- **Purpose:** limit the water that leaks from an impeller's outlet back to its inlet, at the gap round the impeller's eye.
- **Turning neighbour:** the eye, a stainless cylinder 56 mm across, at 2,920 rpm. It may run up to 0.5 mm off the centre of the holder.
- **Holder, fixed:** its floor is the datum. The floor has a 58 mm hole and is flat out to 66.8 mm; the wall's bore is 68.4 mm.
- **Retainer, fixed:** a flat ring of 60 mm bore, its underside 4.8 mm above the floor. It only keeps the part from falling out.
- **Load:** up to 0.145 MPa from above and outside, toward the floor.
- **Quantity:** 36,000 a year, replaceable in service.
- **Surroundings:** clean water up to 90 °C, which is also the only lubricant. Brief contact with the eye must not seize or score it.

A ring fixed in the holder would need 0.5 mm a side for the eye's offset, on top of its running gap. This one floats and follows the eye, so 0.2 mm a side is enough: the bore is 56.4 mm on a 56 mm eye.

PTFE suits the rubbing. The eye passes at π × 0.056 × 48.7 = 8.6 m/s, and a touch wears the ring and spares the steel. Being a plain ring, it is turned from tube.

The outside is 66 mm with 0.4 mm chamfers, so its flat underside can slide 0.8 mm before it leaves the flat floor. Even then 2.8 mm of land still covers the floor beside the hole. Water pressure holds it down and closes that path. The load is at most 0.145 × π/4 × (66² − 56.4²) = 134 N, which is gentle enough for PTFE.

At 4.5 mm high it keeps 0.3 mm under the retainer, and stays free to move.

The model, in build123d:

```python
"""Neck ring."""

from build123d import *

EYE_D = 56
NECK_RING_D, NECK_RING_H, NECK_PLAY = 66, 4.5, 0.4
NECK_RING = (NECK_RING_D, EYE_D + NECK_PLAY, NECK_RING_H, 0.4)  # outside, bore, length, chamfer
UP = (Align.CENTER, Align.CENTER, Align.MIN)
CUT = Mode.SUBTRACT


def tube(outer, bore, length, edge=0.0):
    with BuildPart() as ring:
        Cylinder(outer / 2, length, align=UP)
        Cylinder(bore / 2, length, align=UP, mode=CUT)
        if edge:
            chamfer(ring.edges().filter_by(GeomType.CIRCLE), edge)
    return ring.part


result = tube(*NECK_RING)
```
